- The driven side of a tilting camera head: it closes the head, holds the camera and is its axle.
- Datum: the head's middle plane; distances outward along the tilt axis.
- Head shell: recess 100.4 across from 26 to 30.5, open 81 across inside; three pilot holes for 2.9 tapping screws on a 90 circle, heads 2.4 high.
- Camera block: side face at 20.5, two M3 threads on a 34 circle; cap heads 3 high.
- Fixed cover: 31.5 outward, so nothing may stand proud of the head.
- Lip seal for an 18 shaft: 31.5 to 34.5.
- Bearing 6802, bore 15: 34.5 to 39.5.
- Belt pulley, bore 8: 43 to 59.
- Torque up to 0.45 N m; rain outside.
- 40 a year.

Camera, bearing and pulley must share one axis, so I make disc and axle in one piece, turned from 6061-T6 bar. A separate pressed-in axle would add a joint for water and error.

The disc is 100 mm across and 4.5 mm thick, flush with the shell. On its inside a 50 mm boss passes through the shell's opening to the camera block at 20.5 mm. Outside, the diameters step down in the order of assembly: 18 mm for the seal, 14.98 mm to slide into the bearing, 7.98 mm for the pulley, ending at 58 mm. The 18 mm step is also the bearing's shoulder.

The cover passes 1 mm away, so every screw head is sunk: 2.5 mm deep for the tapping screws, 3.5 mm for the M3. That leaves 2 mm under the first and 6.5 mm under the second, where the boss backs the disc. The holes are drilled in a jig.

The disc alone doesn't keep rain out: it has 0.2 mm of play all round in the shell's recess, and its five screw holes go right through. So I bed it on non-setting sealant, all round the 9.5 mm wide ledge where it lies on the recess's floor, with more of it under all five screw heads, wiped flush. The sealant stays soft, so the disc still comes off to reach the camera, and is bedded afresh each time.

The model, in CadQuery:

```python
"""Drive trunnion. Its disc and screw heads are bedded on non-setting sealant, which isn't drawn."""

import cadquery as cq

CLEAR = {2.5: 2.9, 3: 3.4, 4: 4.5, 5: 5.5, 6: 6.6, 8: 9, 10: 11}  # clearance holes
BEARINGS = {"6002": (15, 32, 9), "6205": (25, 52, 15), "6804": (20, 32, 7), "6802": (15, 24, 5)}  # bore, outside, width
EDGE = 0.5  # lead-in chamfers
SLIP = -0.02
CHEEK_Y = 34.5
CHEEK_T = 6
HEAD_HALF = 30.5
HEAD_DISC_D = 100
HEAD_DISC_T = 4.5
HEAD_CIRCLE = 90
TRUNNION_SHOULDER_D = 18
TRUNNION_STUB = (8, 58)
CAMERA_BLOCK, CAMERA_BLOCK_HOLES, CAMERA_SEAT_D = (56, 41, 45), 34, 50
TAPPING_HOLE = 3.2
HEAD_SUNK_D = 6
HEAD_SUNK = 2.5
BLOCK_SUNK = 3.5


def journal(body, d, length):
    """Adds a cylinder about z on the top face, with a lead-in chamfer."""
    return (
        body.faces(">Z").workplane(origin=(0, 0, 0))
        .circle(d / 2).extrude(length)
        .faces(">Z").edges().chamfer(EDGE)
    )


def trunnion(end):
    d = BEARINGS["6802"][0]
    disc = (
        cq.Workplane("XY", origin=(0, 0, HEAD_HALF - HEAD_DISC_T))
        .circle(HEAD_DISC_D / 2).extrude(HEAD_DISC_T)
        .faces(">Z").workplane(origin=(0, 0, 0))
        .polarArray(HEAD_CIRCLE / 2, 0, 360, 3)
        .cboreHole(TAPPING_HOLE, HEAD_SUNK_D, HEAD_SUNK)
    )
    disc = journal(disc, TRUNNION_SHOULDER_D, CHEEK_Y - HEAD_HALF)
    return journal(disc, d + SLIP, end - CHEEK_Y)


disc = trunnion(CHEEK_Y + CHEEK_T)
disc = journal(disc, TRUNNION_STUB[0] + SLIP, TRUNNION_STUB[1] - CHEEK_Y - CHEEK_T)
disc = (
    disc.faces("<Z").workplane(origin=(0, 0, 0))
    .circle(CAMERA_SEAT_D / 2).extrude(HEAD_HALF - HEAD_DISC_T - CAMERA_BLOCK[1] / 2)
    .copyWorkplane(cq.Workplane("XY", origin=(0, 0, HEAD_HALF)))
    .polarArray(CAMERA_BLOCK_HOLES / 2, 0, 360, 2)
    .cboreHole(CLEAR[3], HEAD_SUNK_D, BLOCK_SUNK)
)

result = disc
```
